This is the lower deck of a six-rotor spraying drone's hub; the arms stand on it and the landing gear hangs from it. Measured from its centre, six arms leave at 60° steps from +x, each in two clamps 10 mm thick at 78 and 114 mm, with M3 threads 19.5 mm either side of the arm. Four leg brackets offer M4 threads from below at x = ±66.9 and ±88.9, y = ±80 mm. A circuit board stands on four M3 studs at 48 mm radius, at 30, 150, 210 and 330°, and the cover below hangs from the same studs. Cable bushes need 16 mm at (−88, −49) and 10 mm at (±104, 46). The cover's inside lies 124 mm from the centre across each arm and 130 mm between arms. An inner clamp presses with 1,320 N; in a 3 g landing a leg's inner screw pulls with 1,240 N. Mist gets in; 200 a year.

Everything that meets this plate is a flat foot, a screw or a bush, so a flat sheet with through holes is enough. I cut it by laser from 3.04 mm 6061-T6 and anodise it black against the spray.

The outline is a hexagon, 242 mm across the flats that face the arms. Its corners are trimmed to 252 mm across and rounded 10 mm. That supports the outer clamps, which end 119 mm out, with 2 mm to spare, and leaves over 3 mm to the cover.

The 24 clamp holes and four stud holes are 3.4 mm for M3, and the eight leg holes 4.5 mm for M4. Each stud hole serves the board above and the cover below, so no second pattern is needed. The bushes have their 16 and 10 mm holes. A 70 mm opening takes up the middle. How far the sheet bends in a 3 g landing is to be tested.

CAD program (CadQuery, mm):

```python
"""Lower plate."""

import math
import cadquery as cq

CLEAR = {3: 3.4, 4: 4.5, 5: 5.5, 6: 6.6}
ARMS = 6
ARM_Z = 414
PLATE_T, PLATE_IN = 3.04, 9
CLAMP_H = 38
CLAMP_RS = (78, 114)
CLAMP_SCREW_Y = 19.5
LOWER_Z = ARM_Z - CLAMP_H / 2 - PLATE_T
WINDOW_D = 70
BOARD_POSTS = [(48 * math.cos(math.radians(a)), 48 * math.sin(math.radians(a))) for a in (30, 150, 210, 330)]
LEAD_HOLE_AT, LEAD_HOLE_D = (-88, -49), 16
AERIALS = [(104, 46), (-104, 46)]
COAX_HOLE = 10
HUB_FLAT = 129
HUB_CORNER = 135
HUB_ROUND = 10
SKID_X = 230
FOAM_D = 34
SKID_Z = FOAM_D / 2
LEG_Y = 80
LEG_SPLAY = 19
SPLAY = math.radians(LEG_SPLAY)
LEG_TOP_S = (LOWER_Z - SKID_Z) / math.cos(SPLAY)  # where the leg's axis meets the lower plate
LEG_TOP_X = SKID_X - LEG_TOP_S * math.sin(SPLAY)
BRACKET_SCREWS = (-34, -12)  # both lie clear of the arm above them
BRACKET_HOLES = [(sx * (LEG_TOP_X + x), sy * LEG_Y) for sx in (1, -1) for sy in (-1, 1) for x in BRACKET_SCREWS]
CLAMP_HOLES = [
    (r * math.cos(a) - y * math.sin(a), r * math.sin(a) + y * math.cos(a))
    for a in (math.radians(60 * k) for k in range(ARMS))
    for r in CLAMP_RS
    for y in (-CLAMP_SCREW_Y, CLAMP_SCREW_Y)
]


def hexagon(flat_radius):
    return cq.Workplane("XY").polygon(6, 2 * flat_radius / math.cos(math.pi / 6)).extrude(PLATE_T)


def plate_blank():
    flats = hexagon(HUB_FLAT - PLATE_IN + 1).rotate((0, 0, 0), (0, 0, 1), 30)
    corners = hexagon(HUB_CORNER - PLATE_IN)
    return flats.intersect(corners).edges("|Z").fillet(HUB_ROUND)


LOWER_HOLES = [(CLAMP_HOLES + BOARD_POSTS, CLEAR[3]), (BRACKET_HOLES, CLEAR[4]), ([LEAD_HOLE_AT], LEAD_HOLE_D), (AERIALS, COAX_HOLE), ([(0, 0)], WINDOW_D)]

plate = plate_blank()
for spots, d in LOWER_HOLES:
    plate = plate.faces(">Z").workplane(origin=(0, 0, 0)).pushPoints(spots).hole(d)

result = plate
```
